The left half of a load carrier's deck needs a floor. At its front, the floor must also screen an electronics bay from shifting cargo while letting air through.

The datum is the centre of the deck frame's rear edge, on its top face.

- Cross members, each with M6 threads 60 and 470 mm to the left: at 12.5, 242.5, 485, 905, 1,325 and 1,745 mm forward.
- Lengthwise tubes, 25 mm wide and level with the cross members, run under the whole floor on the centre line and 530 mm to the left.
- Side rail posts: inner faces 590 mm to the left.
- Cross rail at the bay: rear face 2,055 mm forward, from 85 to 110 mm up.
- Camera housing on the screen: two M4 screws at 402 and 508 mm to the left, 74 mm up. Its cable passes in an 18 mm grommet midway between them, 58 mm up.
- Load: a person standing on one foot, 1 kN, between members.
- Wet boots, rain and grit; 30 a year.

One sheet can be both floor and screen, with a single fold at the front and no joint for cargo to catch on. I use 5052-H32 aluminium, which folds well and needs no paint.

The members stand at most 420 mm apart and are 50 mm wide, which leaves a gap of 370 mm. A foot in the middle bends the sheet with 1,000 × 370 / 4 = 92.5 Nm. Spread over a 400 mm strip of 3 mm sheet, that is 154 MPa, under a yield of about 190. A 2 mm sheet would bend for good.

The floor is 588 mm wide, 2 mm short of the posts, and twelve M6 screws hold it. The front turns up to the cross rail's top, and this wall carries the floor's front edge between the lengthwise tubes. Twelve 30 mm holes in two staggered rows let air into the bay, and leave plain metal round the camera. The sheet is laser-cut with all its holes, then folded. A router breaks its open edges, because it is too large to tumble.

Plain sheet gives wet boots no grip, so 21 self-adhesive grit strips, 50 mm wide and 580 mm long, lie across the floor. Three lie between rows of screws that are 230 or 242.5 mm apart, four between rows 420 mm apart, and three ahead of the last row. The screws lie in the gaps, which are at most 55 mm, so a boot about 100 mm wide always stands on grit. The strips go on after folding, on degreased metal, and are replaced when worn.

CAD program (build123d, mm):

```python
"""Tread plate. The left half of the deck, turned up and perforated at its head.
Grit strips, too thin to draw, are stuck across its floor after folding.
x to the right, y forward, z up; the centre of the deck frame's rear edge, on its top face, is at (0, -195, 935)."""

import math
from build123d import *

X, Y, Z = Vector(1, 0, 0), Vector(0, 1, 0), Vector(0, 0, 1)
SIDES = (1, -1)  # right, left
CUT = Mode.SUBTRACT
DECK_Z = 935
DECK_HALF = 615
DECK_Y0 = -195
TUBE = 25
RAIL_Z = 1045
POST_Y0, POST_PITCH, POSTS = 290, 420, 5
POST_YS = [POST_Y0 + k * POST_PITCH for k in range(POSTS)]
TAIL_Y = DECK_Y0 + TUBE / 2
BEARER_YS = [(DECK_Y0 + POST_Y0) / 2, *POST_YS]  # one midway between the rear edge and the first posts, and one at each pair of posts
HEAD_Y = 1860
PLATE_T = 3
HEAD_HOLE, HEAD_PITCH = 30, 62
SENSOR = Vector(-455, HEAD_Y - PLATE_T, 1005)
SENSOR_SIZE = (92, 66, 112)
PLATE_FIX_X = (60, 470)
SENSOR_WAY, SENSOR_WAY_D = SENSOR - Z * 12, 18
SENSOR_FIX = [Vector(s * (SENSOR_SIZE[0] / 2 + 7), 0, 4) for s in SIDES]


def holes(points, way, d, depth, above=0):
    """Holes that start at the points and go against way."""
    add([Solid.make_cylinder(d / 2, depth + above, Plane(Vector(p) + way * above, z_dir=-way)) for p in points], mode=CUT)


def fold(facets, t, r):
    """Sheet folded to flat facets, whose corners run anticlockwise seen from outside; the metal lies inside them.
    A facet is bent from the first earlier one that shares an edge with it; other shared edges stay open seams."""
    facets = [[Vector(p) for p in facet] for facet in facets]
    turning = lambda f: sum((a.cross(b) for a, b in zip(f, f[1:] + f[:1])), Vector()).normalized()
    normals, faces, bends = [turning(f) for f in facets], [Face(Wire.make_polygon(f)) for f in facets], []
    sides = [list(zip(f, f[1:] + f[:1])) for f in facets]
    for child in range(1, len(facets)):
        shared = [(k, a, b) for k in range(child) for a, b in sides[k] if (b, a) in sides[child]]
        for count, (parent, a, b) in enumerate(shared):
            along = (b - a).normalized()
            angle = normals[parent].get_angle(normals[child])
            outward = normals[parent].cross(normals[child]).dot(along) > 0
            back = (r + t * outward) * math.tan(math.radians(angle / 2)) if count == 0 else t
            for k, way in ((parent, along), (child, -along)):
                inward, past = normals[k].cross(way), along * (4 * back + t)
                faces[k] = (faces[k] - Face(Wire.make_polygon([a - past - inward * t, b + past - inward * t, b + past + inward * back,
                    a - past + inward * back]))).faces()[0]
            if count == 0:
                bends.append((parent, child, a, b, angle, outward, back))
    solids = [Solid.extrude(face, -normal * t) for face, normal in zip(faces, normals)]
    for parent, child, a, b, angle, outward, back in bends:
        along, normal = (b - a).normalized(), normals[parent]
        lines = [(parent, a + normal.cross(along) * back), (child, a - normals[child].cross(along) * back)]
        spans = [[(Vector(v) - a).dot(along) for v in faces[k].vertices() if (Vector(v) - on).cross(along).length < 1e-4] for k, on in lines]
        p, q = (lines[0][1] + along * s for s in (max(0, *map(min, spans)), min((b - a).length, *map(max, spans))))
        axis = Axis(p - normal * (r + t), along) if outward else Axis(p + normal * r, -along)
        solids.append(Solid.revolve(Face(Wire.make_polygon([p, q, q - normal * t, p - normal * t])), angle, axis))
    add(solids)


def strip(path, half, across):
    """The facets of a strip of even width that follows a path."""
    path = [Vector(p) for p in path]
    return [[a - across * half, b - across * half, b + across * half, a + across * half] for a, b in zip(path, path[1:])]


half, top = (DECK_HALF - TUBE - 2) / 2, DECK_Z + PLATE_T
face = HEAD_Y - PLATE_T
with BuildPart() as part:
    fold(strip([(-half, DECK_Y0, top), (-half, face, top), (-half, face, RAIL_Z)], half, -X), PLATE_T, PLATE_T + 1)
    holes([(-x, y, top) for x in PLATE_FIX_X for y in (TAIL_Y, *BEARER_YS[:-1])], Z, 6.6, PLATE_T)
    vents = [Vector(-40 - HEAD_PITCH * (k + row / 2), face, top + 36 + 32 * row) for row in (0, 1) for k in range(9)]
    holes([p for p in vents if abs(p.X - SENSOR.X) > 80 and p.X > 25 - 2 * half], -Y, HEAD_HOLE, PLATE_T)
    holes([SENSOR + p for p in SENSOR_FIX], -Y, 4.5, PLATE_T)
    holes([SENSOR_WAY], -Y, SENSOR_WAY_D, PLATE_T)

result = part.part
```
